The cat should notice a hand on its forehead. A touch chip in the head senses capacitance; you design the conductive patch that it listens to.

The patch lies on a soft foam pad, doubly curved, and under 1.5 mm of fur. Coordinates in mm: x from the middle of the face, y = 0 at the neck's nod axis with the face toward −y, z from the table. The forehead rises to about z = 101. The head's pads part at y = −44, and the front one comes off for service. The eyes' 13 mm fixing discs end at z = 60. The chip's lead comes out of the pad near (11, −70, 80), and is crimped on.

It is stroked and squeezed daily, indoors, and must neither crackle nor be felt. One per cat, 30,000 a year.

Foil would crease on a doubly curved forehead and crack as the foam gives. Metallised knit stretches with it and cannot be felt at 0.3 mm. It is stretched over a form of the head and trimmed, so it lies on the pad without folds and is glued there.

Right under the fur, only 1.5 mm separates it from the hand; behind the foam the signal would be far weaker.

The patch is 48 mm wide, about the width of a few stroking fingers. It starts at z = 72, which keeps it 12 mm above the eyes' discs, and runs up over the brow to y = −46. There it stops 2 mm short of the parting, so the front pad lifts off with its patch and lead complete. The lead's exit lies well inside the outline, with cloth all round the crimp.

The part in FreeCAD (millimetres):

```python
"""Brow electrode."""

from math import cos, exp, hypot, pi, sin, tanh
import FreeCAD as App
import Part
from FreeCAD import Vector

X, Y, Z = Vector(1, 0, 0), Vector(0, 1, 0), Vector(0, 0, 1)

FUR = 1.5  # backing and laid pile as one smooth layer
HEAD = dict(centre=(-44, 45), width=127, front=36, back=53, top=101, bottom=0, round=(2.05, 3.1), plan=(2.5, 2.3), dip=6.6)
EYE_AT, EYE_SPLAY, EYE_LIFT = (23, -74.5, 53.5), 11, 5
NOSE_AT, NOSE_LIFT = (0, -83, 40.5), 6
EAR_AT, EAR_LEAN, EAR_TURN = (40.5, -39, 83), 35, 12
EYE = App.Placement(Vector(*EYE_AT), App.Rotation(Z, EYE_SPLAY) * App.Rotation(X, 90 - EYE_LIFT))
NOSE = App.Placement(Vector(*NOSE_AT), App.Rotation(X, 90 - NOSE_LIFT))
EAR_SEAT = App.Placement(Vector(*EAR_AT), App.Rotation(Y, EAR_LEAN) * App.Rotation(Z, EAR_TURN))
HEAD_SEATS = [(EYE, 10, 10, 13, 1), (NOSE, 5, 5, 10, 2.5), (EAR_SEAT * App.Placement(Vector(0, 5, 0), App.Rotation()), 20, 10, 18, 1)]
MUZZLE, WHISKER_PAD = ((0, -80, 39), (19, 30, 17), 2.6), ((15, -80, 28), (15, 30, 14), 1.4)
LIP_DART, CHEEK, TEMPLE = ((0, -76, 21), (3, 30, 14), -0.9), ((54, -60, 41), (22, 22, 25), 3.2), ((38, -62, 76), (26, 18, 20), -2)
CROWN = ((0, -44, 101), (15, 28, 20), 1.4)
HEAD_SWELLS = [MUZZLE, WHISKER_PAD, LIP_DART, CHEEK, TEMPLE, CROWN]
ELECTRODE_T = 0.3  # patches of metallised cloth on the pads, right under the fur: limits in x, y and z
BROW = ((-24, 24), (-200, -46), (72, 200))


def dot(a, b):
    return sum(p * q for p, q in zip(a, b))


def steps(rings):
    """Angles from pole to pole."""
    return [pi * (i + 0.5) / rings for i in range(rings)]


def turns(points):
    """Angles once round, starting low on the right side."""
    return [2 * pi * (j / points - 0.375) for j in range(points)]


def sculpted(sizes, seats, swells):
    """A loaf, the same left and right, with its swells and flat lands: gives the reach from its centre in a direction."""
    centre = (0, *sizes["centre"])
    lands = [([tuple(v) for v in (at.Base - Vector(*centre), *(at.Rotation.multVec(axis) for axis in (X, Y, Z)))], *rest) for at, *rest in seats]

    def reach(way):
        d = (abs(way[0]), *way[1:])
        n, m = sizes["round"][d[2] < 0], sizes["plan"][d[1] > 0]
        long, high = sizes["back" if d[1] > 0 else "front"], sizes["bottom" if d[2] < 0 else "top"] - centre[2]
        r = (((2 * d[0] / sizes["width"]) ** m + abs(d[1] / long) ** m) ** (n / m) + abs(d[2] / high) ** n) ** (-1 / n)
        x, y, z = (c + r * k for c, k in zip(centre, d))
        r += sum(h * exp(-sum(((a - b) / w) ** 2 for a, b, w in zip((side * x, y, z), at, size))) for at, size, h in swells for side in ((1, -1) if at[0] else (1,)))
        for (at, across, up, out), length, width, blend, pull in lands:
            if dot(d, out) > 0.3:
                flat = dot(at, out) / dot(d, out)
                off = [flat * k - o for k, o in zip(d, at)]
                t = min(max(hypot(max(abs(dot(off, across)) - length + width, 0), dot(off, up)) - width, 0) / blend, 1)
                r += (flat - r if flat < r else pull * tanh((flat - r) / pull)) * (1 - t * t * (3 - 2 * t))
        return r

    return reach


HEAD_REACH = sculpted(HEAD, HEAD_SEATS, HEAD_SWELLS)


def loaf(rings, points):
    """Rings of points from nose to tail on the head."""
    dip = App.Rotation(X, HEAD["dip"])
    ways = [[dip.multVec(Vector(sin(u) * cos(v), -cos(u), sin(u) * sin(v))) for v in turns(points)] for u in steps(rings)]
    return [[Vector(0, *HEAD["centre"]) + way * HEAD_REACH(tuple(way)) for way in row] for row in ways]


def ring(spots):
    curve = Part.BSplineCurve()
    curve.interpolate(Points=spots, PeriodicFlag=True, Parameters=[float(i) for i in range(len(spots) + 1)])
    return Part.Wire([curve.toShape()])


def lofted(grid, inset):
    """The solid through rings of points, moved inward square to its skin by inset."""
    count, wires = len(grid[0]), []
    over = count // 2  # past a pole lies the far side of the same ring
    padded = [grid[0][over:] + grid[0][:over], *grid, grid[-1][over:] + grid[-1][:over]]
    for before, here, after in zip(padded, grid, padded[2:]):
        spots = [p - (b - a).cross(here[(j + 1) % count] - here[j - 1]).normalize() * inset for j, (a, p, b) in enumerate(zip(before, here, after))]
        if here is grid[0] or here is grid[-1]:  # the end rings lie flat
            normal = (spots[0] - spots[count // 2]).cross(spots[count // 4] - spots[-count // 4]).normalize()
            middle = sum(spots, Vector()) * (1 / count)
            spots = [p - normal * (p - middle).dot(normal) for p in spots]
        wires.append(ring(spots))
    return Part.makeLoft(wires, True, False, False, 8)


def head(inset=0):
    return lofted(loaf(44, 96), inset)


def zone(x, y, z):
    """A block between these limits."""
    return Part.makeBox(x[1] - x[0], y[1] - y[0], z[1] - z[0], Vector(x[0], y[0], z[0]))


cloth = head(FUR).common(zone(*BROW))
cloth = cloth.cut(head(FUR + ELECTRODE_T))

result = cloth
Part.show(result)
```
